Between the top of a robot's pedestal and the plate that carries its camera head there is a 30 mm gap, where a cable gland and loose leads lie. Enclose it against knocks. From the centre of the pedestal's top, which is flat for 162 mm square, four spacer tubes of 12 mm diameter and 30 mm length stand on a 118 mm square, with the M6 clamping screws inside them. The gland is 25 mm high and near the middle. The plate above is 186 mm square with a 112 mm hole. A person leaning on the camera bends the joint with 50 N·m. Driven rain will get in and must get out again, toward the rear. Build rate: 40 a year.

A slice of square tube makes this in two saw cuts. I take 150 mm tube with a 4 mm wall in 6063-T6, the usual alloy for such sections. It stands inside the pedestal's flat top, and the 142 mm inside clears the spacers by 6 mm.

It is 29.5 ± 0.2 mm high. At 30 mm, the same as the spacers, the plate would not rest on both, as a saw cut varies by a few tenths. A short collar would be loose, with 6 mm of play to slide, and a long one would hold the plate off the spacers. So I cut it short on purpose, which leaves 0.3 to 0.7 mm under the plate, and bed the front and side walls on the pedestal's top in a thin line of polyurethane sealant, which keeps the collar from sliding. The plate then rests on the spacers alone. Over their 167 mm diagonal the 50 N·m puts 300 N on one spacer, which is small beside the several kilonewtons with which its M6 screw clamps it.

I don't try to seal it. Two 4.5 mm holes low in the rear wall, 1.25 mm above the pedestal's top, drain the water. Ten more at 13 mm height let air through so that it dries: two each in the front and rear, three in each side. Anodising protects the cut edges and the holes alike.

The model, in OpenSCAD:

```openscad
// Mount collar. Its front and side walls are bedded on the pedestal's top in polyurethane sealant.

$fn = 96;

COLLAR = 150;
COLLAR_H = 29.5;  // 0.5 lower than the spacers, which alone carry the plate
COLLAR_WALL = 4;
COLLAR_VENT_D = 4.5;
COLLAR_VENT_Z = 13;
COLLAR_VENTS_SIDE = [-25, 0, 25];
COLLAR_VENTS_END = [-26, 26];
COLLAR_DRAIN_X = 55;  // at the rear
COLLAR_DRAIN_Z = 3.5;
eps = 0.01;

// A hole through the front wall, or through wall k, counted anticlockwise from it.
module hole(x, z, k = 0) {
    rotate([0, 0, 90 * k])
        translate([x, -COLLAR / 2 - eps, z])
            rotate([-90, 0, 0])
                cylinder(d = COLLAR_VENT_D, h = COLLAR_WALL + 2 * eps);
}

difference() {
    linear_extrude(COLLAR_H)
        difference() {
            square(COLLAR, center = true);
            square(COLLAR - 2 * COLLAR_WALL, center = true);
        }

    for (k = [0 : 3])
        for (x = k % 2 == 1 ? COLLAR_VENTS_SIDE : COLLAR_VENTS_END)
            hole(x, COLLAR_VENT_Z, k);

    for (s = [-1, 1])
        hole(s * COLLAR_DRAIN_X, COLLAR_DRAIN_Z, 2);
}
```
